A pool cleaner steers by stopping one track. This wheel carries that track at the brush end. Going forward, a pawl on the axle must push it round; in reverse, a pawl fixed to the tub must stop it while the axle turns on. Distances run outwards from the tub's side wall.

- Pawls: two opposite springy arms each, 3.8 mm wide, free tips at 42.0 mm radius, able to spring about 3 mm inwards. The tub's lies at 4.5 to 8.3 mm, the axle's at 11.3 to 15.1 mm.
- Jam torque 5.6 N m, 90 N along each arm.
- Free play before a pawl catches: at most 25°.
- Axle: 7.95 mm, turning inside the wheel; clip at 36.3 mm.
- Track diameter 89.6 mm.
- Gear: 28 teeth, module 2, axis 68 mm away, teeth from 18.8 to 29.2 mm.
- Outer rim: seats at 30.5 mm, three 4 mm screws on a 27 mm radius.
- Under water. Yearly need: 50,000.

Both pawls load the wheel in the same sense: one pushes a face forward, the other stops that face coming back. One internal ratchet ring, deep enough for the two side by side, therefore does both jobs.

It has 18 teeth, so a pawl catches within 20°. Each tooth has a radial face 2 mm deep and a short land at 42.2 mm radius. The arm's tip locks in the corner between them and cannot slide off. A ramp over 14° lifts the arm gently when it slips. The ring's mouth is chamfered, but only from 41.9 mm radius, 0.1 mm inside the free tips. At assembly the wheel is therefore turned forward as it is pushed on, until the tips slip in at the lands.

The wheel is moulded in ABS, with the ratchet on one side of the web and a 40-tooth band, set by the 68 mm centre distance, on the other. Both draw straight out. The bore is 8.2 mm under the teeth and opens slightly to both ends, so the wheel runs on the axle where the gear loads it.

The part in CadQuery (millimetres):

```python
"""Lag wheel. The far small wheel runs loose on the axle; both pawls work in the ratchet ring of its flange.
z = 0 is the wheel's inner face, 3 mm out from the tub's side wall; z points outwards."""

from math import acos, cos, degrees, pi, radians, sin, tan
import cadquery as cq

THIN = 2.4  # wheels, plates, covers
FINE = 0.7  # draft of teeth, ribs, bosses and the tub's tall walls
PIN_DRAFT = 0.6  # draft of core pins and cores
PILOT = 3.3
BOSS = 8
MODULE, BACKLASH = 2, 0.3
LARGE_TEETH = 46
SMALL_TEETH = 40
LARGE_R = 51.5
SMALL_R = LARGE_R * SMALL_TEETH / LARGE_TEETH
FLANGE_W = 14.5
WHEEL_W = 27.5
WEB = FLANGE_W - THIN + 0.1
SMALL_HUB_END = 33.1
HUB_R = 7.5
RIM_SCREW_R, RIM_SCREWS = 27, 3
AXLE_D = 7.95
RATCHET_TEETH, RATCHET_R, RATCHET_DEPTH, RATCHET_LAND = 18, 42.2, 2, 3
PAWL_ANGLE = 42


def lean(height, angle):
    return height * tan(radians(angle))


def turned(*corners):
    """A body of revolution about Z through corners (radius, z)."""
    return cq.Workplane("XZ").polyline(corners).close().revolve(360, (0, 0, 0), (0, 1, 0))


def peg(d, tip, root, draft=FINE):
    """A round boss that is d across at z = tip and grows towards z = root."""
    return turned((0, tip), (d / 2, tip), (d / 2 + lean(abs(tip - root), draft), root), (0, root))


def pilot(mouth, end):
    """The cored hole for a thread-forming screw."""
    return peg(PILOT, mouth, end, draft=-PIN_DRAFT)


def teeth(module, count, inset=0.0):
    """A 20 degree involute outline with a tooth on +x."""
    pitch_r = module * count / 2
    base = pitch_r * cos(radians(20))
    tip, root = pitch_r + module - inset, pitch_r - module * 1.25 - inset

    def flank(radius, k, side):
        pressure = acos(min(base / radius, 1))
        half = (pi * module - BACKLASH) / (4 * pitch_r) + tan(radians(20)) - radians(20) - tan(pressure) + pressure - inset / radius
        angle = 2 * pi * k / count + side * half
        return cq.Vector(radius * cos(angle), radius * sin(angle), 0)

    edges = []
    for k in range(count):
        edges += [
            cq.Edge.makeThreePointArc(*(flank(r, k, -1) for r in (root, pitch_r, tip))),
            cq.Edge.makeLine(flank(tip, k, -1), flank(tip, k, 1)),
            cq.Edge.makeThreePointArc(*(flank(r, k, 1) for r in (tip, pitch_r, root))),
            cq.Edge.makeLine(flank(root, k, 1), flank(root, k + 1, -1)),
        ]
    return cq.Wire.assembleEdges(edges)


def toothed(module, count, root, tip):
    """Teeth from z = root to z = tip, true at mid face and drafted towards tip."""
    inset = lean(abs(tip - root), FINE) / 2
    wires = [teeth(module, count, way * inset).moved(cq.Location(cq.Vector(0, 0, z))) for z, way in ((root, -1), (tip, 1))]
    return cq.Workplane(obj=cq.Solid.makeLoft(wires, True))


def polar(radius, angle):
    return radius * cos(radians(angle)), radius * sin(radians(angle))


def wheel_body(radius, count, hub_end):
    """Inner flange, web, toothed band and hub: what all track wheels share."""
    band_r = MODULE * (count / 2 - 1.25) - 2.2
    ribs = (
        cq.Workplane("XY", origin=(0, 0, FLANGE_W))
        .polarArray((band_r + HUB_R) / 2, 0, 360, 2 * RIM_SCREWS)
        .rect(band_r - HUB_R + 2, 1.8)
        .extrude(WHEEL_W - 3 - FLANGE_W, taper=FINE)
    )
    body = (
        turned((0, WEB), (radius - THIN - 0.2, WEB), (radius - THIN, 0), (radius - 0.6, 0), (radius - 0.2, 0.4), (radius, FLANGE_W), (0, FLANGE_W))
        .union(toothed(MODULE, count, FLANGE_W, WHEEL_W))
        .cut(peg(2 * band_r - 0.4, FLANGE_W, WHEEL_W))
        .union(peg(2 * HUB_R - 0.5, hub_end, FLANGE_W))
        .union(ribs)
    )
    for k in range(RIM_SCREWS):
        place = (*polar(RIM_SCREW_R, 360 * k / RIM_SCREWS), 0)
        body = body.union(peg(BOSS - 0.4, WHEEL_W, FLANGE_W).translate(place))
        body = body.cut(pilot(WHEEL_W, FLANGE_W).translate(place))
    return body


def hub_bore(d, start):
    """It fits the axle under the teeth, and is drafted from there to both ends."""
    low, high, end = FLANGE_W + 1, WHEEL_W - 1, SMALL_HUB_END
    return turned((0, start), (d / 2 + lean(low - start, PIN_DRAFT), start), (d / 2, low), (d / 2, high), (d / 2 + lean(end - high, PIN_DRAFT), end), (0, end))


def ratchet(inset):
    """The hollow of the ratchet ring: a land, a radial face that the pawls push on, a crest, and a ramp back to the next land."""
    root, crest, back = RATCHET_R - inset, RATCHET_R - RATCHET_DEPTH - inset, degrees(inset / RATCHET_R)
    faces = [PAWL_ANGLE + 0.2 + 360 * k / RATCHET_TEETH for k in range(RATCHET_TEETH)]
    return [corner for a in faces for corner in (polar(root, a - RATCHET_LAND), polar(root, a - back), polar(crest, a - back), polar(crest, a + RATCHET_LAND))]


hollow = (
    cq.Workplane("XY")
    .polyline(ratchet(-lean(WEB, FINE)))
    .close()
    .workplane(offset=WEB)
    .polyline(ratchet(0))
    .close()
    .loft(ruled=True)
)

wheel = (
    wheel_body(SMALL_R, SMALL_TEETH, SMALL_HUB_END)
    .union(cq.Workplane("XY").circle(SMALL_R - THIN / 2).extrude(WEB))
    .cut(hollow)
    .cut(turned((0, 0), (RATCHET_R - 0.3, 0), (RATCHET_R - RATCHET_DEPTH - 0.3, 1.2), (0, 1.2)))  # the mouth's chamfer; it starts 0.1 inside the pawls' free tips, which enter at the lands
    .cut(hub_bore(AXLE_D + 0.25, WEB))
)

result = wheel
```
